This upright plate joins a stacker's forks to its mast guides. Heights are from the floor, forks lowered; y is from the middle, positive to the left looking toward the fork tips.

- Front: two fork channels, 180 × 70 × 10 mm, at y ±195, tops at 85. Each brings 6.9 kN, 600 mm out.
- Floor legs 142 mm wide and up to 66 high pass through below the forks.
- Back: 20 mm cheeks at y ±308, heights 30 to 420; 20 mm stiffeners between y 84 and 298, up to 250.
- A 20 mm chain bracket, 209.6 mm wide, top at 420, pulls up with 15.3 kN. Spanners must reach its nuts.
- A scanner, 80 mm wide and 140 high, stands at y 0, its axis 50 mm behind the front face. It looks 52° to each side, also while the plate rises.
- M8: y ±360, at 510 and 555. M4 from behind: y −282 and −210 at 530; y 352 at 80 and 128. Switch, 30 mm: y 352 at 104.
- 300 a year.

Each fork twists the plate with 6.9 × 0.6 = 4.1 kN m on its way to the cheek. Over 560 mm of height and 25 mm of thickness that is about 35 MPa on average. The heel concentrates it, which is where the stiffeners help. I use S355, laser-cut.

The lower edge follows what passes through. Two arches repeat the forks' inner outline, 160 mm wide and 75 high, so the legs run free. The middle arch is 132 mm wide and 150 high. Its half-width of 66 mm at 50 mm from the scanner gives the 52°, and it is open below so that no edge crosses the view as the plate rises.

The window is 210 mm wide up to 420 and 180 mm above. The chain bracket is pulled up against those two shoulders, and a spanner reaches in below and above it.

The M4 threads are blind, 9 mm deep, so they do not open on the pallet's side. The side edges have small steps and a shallow notch. Edges are chamfered 0.3 mm.

CAD program (build123d, mm):

```python
"""Carriage plate, drawn lying flat: x is the brief's y, y is the height from the floor, and z runs from the back face at 0 to the front."""

import math
from build123d import *

SIDES = (-1, 1)
PITCH = {4: 0.7, 5: 0.8, 6: 1, 8: 1.25, 10: 1.5, 12: 1, 16: 2, 20: 1.5, 22: 1.5}  # M12, M20 and M22 are fine threads
TAP_RUN_OUT = 3
EDGE_BREAK, SMALL_HOLE = 0.3, 22  # on the cut edges that a hand meets, and on holes over this size
LIDAR_H = 95
REAR_LIDAR_Z = 45
FORK_W = 180
FORK_H = 70
FORK_TOP = 85
FORK_Y = 195
FORK_T, FORK_BEND_R = 10, 15
CARRIAGE_T, CARRIAGE_HALF, CARRIAGE_Z, CARRIAGE_TOP = 25, 375, 45, 575
CARRIAGE_SOLE_HALF, CARRIAGE_STEP, CARRIAGE_STEP_Z, CARRIAGE_NOTCH_Z = 340, 10, 160, (315, 365)
LIDAR_WAY_HALF, LIDAR_WAY_TOP = 66, REAR_LIDAR_Z + LIDAR_H + 10  # open below, so that the rising plate never crosses the rear lidar's view
CHAIN_WINDOW_HALF, CHAIN_WINDOW_Z = 90, (345, 490)  # a spanner reaches the anchor nuts through it
LUG_Z = 400
LUG_HALF = 105
LUG_T = 20
GUARD_HALF = 360
GUARD_SCREW_Z = (510, 555)
PALLET_SWITCH_D = 30
PALLET_HOLES = [(0, -24), (0, 24)]
PALLET_SWITCH_AT = (352, 104)  # the pallet's corner block and end board meet it
JUNCTION, FORK_BOX = (60, 40, 36), (-246, 530)
EAR = 12
UP = (Align.CENTER, Align.CENTER, Align.MIN)
CUT = Mode.SUBTRACT


def outline(corners):
    """A closed sketch through corners (u, v) or (u, v, radius)."""
    area = sum(a[0] * b[1] - a[1] * b[0] for a, b in zip(corners, [*corners[1:], corners[0]]))
    with BuildSketch() as sketch:
        Polygon(*[c[:2] for c in corners][::1 if area > 0 else -1], align=None)
        for corner in corners:
            if len(corner) > 2 and corner[2]:
                fillet(sketch.vertices().sort_by_distance((*corner[:2], 0))[0], corner[2])
    return sketch.sketch


def symmetric(corners, across=0):
    """The corners and their mirror images; across is the coordinate that changes sign."""
    return [*corners, *(tuple(-v if k == across else v for k, v in enumerate(c)) for c in corners[::-1])]


def holes(points, d):
    """Round holes in the sketch that is being drawn."""
    with Locations(*points):
        Circle(d / 2, mode=CUT)


def rounds(places, d, length, mode=Mode.ADD):
    """Cylinders that start at the places and run along their z."""
    with Locations(*places):
        Cylinder(d / 2, length, align=UP, mode=mode)


def blind_threads(places, d, depth):
    """Tapped holes with the drill's run-out under them."""
    rounds(places, d, depth, CUT)
    rounds(places, d - PITCH[d], depth + TAP_RUN_OUT, CUT)


def is_cut_out(wire):
    return wire.length > math.pi * SMALL_HOLE


def break_edges(piece, size, only=None):
    """Chamfers on a sheet's outline and cut-outs, on both its sides; size 0 leaves the piece as it is cut."""
    if not size:
        return
    rest, edges = list(piece.faces().sort_by(SortBy.AREA)), []
    for _ in SIDES:
        skin = [rest.pop()]
        for face in skin:
            small = [e for wire in face.inner_wires() if not is_cut_out(wire) for e in wire.edges()]
            for edge in face.edges():
                other = next((f for f in rest if edge in f.edges()), None)
                if other and other.normal_at(edge @ 0.5).get_angle(face.normal_at(edge @ 0.5)) < 1:
                    rest.remove(other)
                    skin.append(other)
                elif other and edge not in small:
                    edges.append(edge)
    chamfer(list(filter(only, edges)), size)


def ear_holes(size):
    """The screw holes in the flanges of an electrical unit."""
    rows = (0,) if size[1] < 100 else (EAR - size[1] / 2, size[1] / 2 - EAR)
    return [(s * (size[0] + EAR) / 2, v) for s in SIDES for v in rows]


FORK_BOX_SCREWS = [(FORK_BOX[0] + u, FORK_BOX[1] + v) for u, v in ear_holes(JUNCTION)]
PALLET_SCREWS = [(PALLET_SWITCH_AT[0] + u, PALLET_SWITCH_AT[1] + v) for u, v in PALLET_HOLES]
GUARD_SCREWS = [(s * GUARD_HALF, z) for s in SIDES for z in GUARD_SCREW_Z]


def over_leg(top=FORK_TOP - FORK_T):
    """The corners of the arch by which the carriage straddles a leg."""
    low, inside = FORK_TOP - FORK_H, FORK_W / 2 - FORK_T
    return [(FORK_Y - inside, low), (FORK_Y - inside, top, FORK_BEND_R), (FORK_Y + inside, top, FORK_BEND_R), (FORK_Y + inside, low)]


edge_break = EDGE_BREAK

side, wide, narrow = CARRIAGE_HALF, CARRIAGE_HALF + CARRIAGE_STEP, CARRIAGE_HALF - CARRIAGE_STEP
half = [(LIDAR_WAY_HALF, LIDAR_WAY_TOP, 25), (LIDAR_WAY_HALF, FORK_TOP - FORK_H, 6), *over_leg(),
        (CARRIAGE_SOLE_HALF, FORK_TOP - FORK_H, 10), (wide, CARRIAGE_Z, 10), (wide, CARRIAGE_STEP_Z, 4), (side, CARRIAGE_STEP_Z, 4),
        (side, CARRIAGE_NOTCH_Z[0], 4), *((narrow, z, 4) for z in CARRIAGE_NOTCH_Z), (side, CARRIAGE_NOTCH_Z[1], 4), (side, CARRIAGE_TOP, 4)]
window = [(LUG_HALF, CHAIN_WINDOW_Z[0], 15), (LUG_HALF, LUG_Z + LUG_T), (CHAIN_WINDOW_HALF, LUG_Z + LUG_T), (CHAIN_WINDOW_HALF, CHAIN_WINDOW_Z[1], 15)]
with BuildPart() as plate:
    with BuildSketch():
        add(outline(symmetric(half)))
        add(outline(symmetric(window)), mode=CUT)
        holes(GUARD_SCREWS, 8)
        holes([PALLET_SWITCH_AT], PALLET_SWITCH_D + 1)
    extrude(amount=CARRIAGE_T)
    blind_threads([(*at, 0) for at in FORK_BOX_SCREWS + PALLET_SCREWS], 4, 9)
    break_edges(plate, edge_break)

result = plate.part
```
